Hard plastic slips on a glass or a key. The little fingertip of an artificial hand therefore needs a soft, grippy surface on its printed nylon body.

Dimensions along the finger, from its middle joint:
- At 11.5 mm the body has a shoulder, 12.2 × 12 mm outside. Ahead of it the body is 9.8 × 9.6 mm.
- It tapers to 8.4 × 7.6 mm at 23.8 mm and ends in a dome of 4 mm radius. The front bends 15° toward the palm.
- A 2.4 mm hole crosses it from side to side at 19.6 mm.

Requirements:
- Grip with a press of about 8 N, and stay on under 50 N.
- No edge that catches on clothing.
- Withstand washing splashes.
- Finished finger length: about 29 mm.
- 120 a year.

A separate rubber cap could roll off under 50 N, so the silicone is cast cold round the primed nylon body. At 120 a year a simple casting mould is enough.

The skin is 1.2 mm thick. That brings it flush with the body's shoulder at 11.5 mm, so there is no raised edge to catch. It follows the body's taper and its 15° bend, and closes over the tip as a dome of 5.2 mm radius, at 29 mm.

Bonding isn't left to the primer alone. Silicone also fills the 2.4 mm cross hole at 19.6 mm and joins the two sides of the skin through the body. To pull forward or twist, the skin would have to shear this plug. But the plug can't hold 50 N by itself: it would shear at two faces of 4.5 mm² each, so at 5.5 MPa, and casting silicone tears at some 3 to 7 MPa in tension and sooner in shear. The primed bond carries the 50 N: on about 340 mm² of the body's sides that is only 0.15 MPa, so the nylon must be clean and primed all over. The surface has no pattern.

CAD program (FreeCAD, mm):

```python
"""Fingertip skin short."""

import FreeCAD as App
import Part
from FreeCAD import Vector
from math import cos, hypot, radians, sin, tan

SHORT = (25, 29)
TANG_END = 16
SKIN_START = 11.5
SKIN_T = 1.2
TIP_DOME = 5.2
SKIN_ANCHOR = (2.4, TANG_END + 3.6)  # diameter and place of the hole through which the silicone locks to the core
TIP_SECTION = (6.1, 6, 2.7)  # half width, half depth, fullness


def rod_x(d, x0, x1, y=0, z=0):
    return Part.makeCylinder(d / 2, x1 - x0, Vector(x0, y, z), Vector(1, 0, 0))


def section(y, half, depth, mid, n, count=5):
    """A closed curve across y, widest at height mid; fullness 2 is an ellipse, 6 nearly square."""
    points = []
    for quarter in range(4):
        fine = []
        for k in range(91):
            angle = radians(90 * (quarter - 1) + k)
            c, s = cos(angle), sin(angle)
            r = (abs(c) ** n + abs(s) ** n) ** (-1 / n)
            fine.append(Vector(half * r * c, y, mid + depth * r * s))
        run = [0]
        for a, b in zip(fine, fine[1:]):
            run.append(run[-1] + (b - a).Length)
        for k in range(count):
            at = run[-1] * k / count
            i = max(j for j in range(90) if run[j] <= at)
            points.append(fine[i] + (fine[i + 1] - fine[i]) * ((at - run[i]) / (run[i + 1] - run[i])))
    curve = Part.BSplineCurve()
    curve.interpolate(Points=points, PeriodicFlag=True, Parameters=[float(i) for i in range(len(points) + 1)])
    return Part.Wire([curve.toShape()])


def fingertip_body(size, start, inset=0):
    """The distal segment from y = start on; its last two fifths bend 15 degrees toward the palm."""
    half, depth, n = TIP_SECTION
    straight, bend, dome_r = size[1] - TIP_DOME, 0.6 * size[1], TIP_DOME - inset
    wires = []
    for k in range(18):
        run = start + (straight - start + dome_r * radians(84)) * k / 17
        turn = max(run - straight, 0) / dome_r
        y = min(run, straight) + dome_r * sin(turn)
        t = (y - SKIN_START) / (straight - SKIN_START)
        rise = tan(radians(15)) * (y - SKIN_START + hypot(y - bend, 3) - hypot(SKIN_START - bend, 3)) / 2
        x, z = (half - 0.7 * t - inset) * cos(turn), (depth - t - inset) * cos(turn)
        wires.append(section(y, x, z, rise, n - 0.5 * t))
    return Part.makeLoft(wires, True, False, False, 8)  # solid, smooth, open, up to degree 8


size = SHORT

skin = fingertip_body(size, SKIN_START)
skin = skin.cut(fingertip_body(size, SKIN_START - 0.7, SKIN_T))
skin = skin.fuse(rod_x(SKIN_ANCHOR[0], SKIN_T - TIP_SECTION[0], TIP_SECTION[0] - SKIN_T, SKIN_ANCHOR[1]))

result = skin
Part.show(result)
```
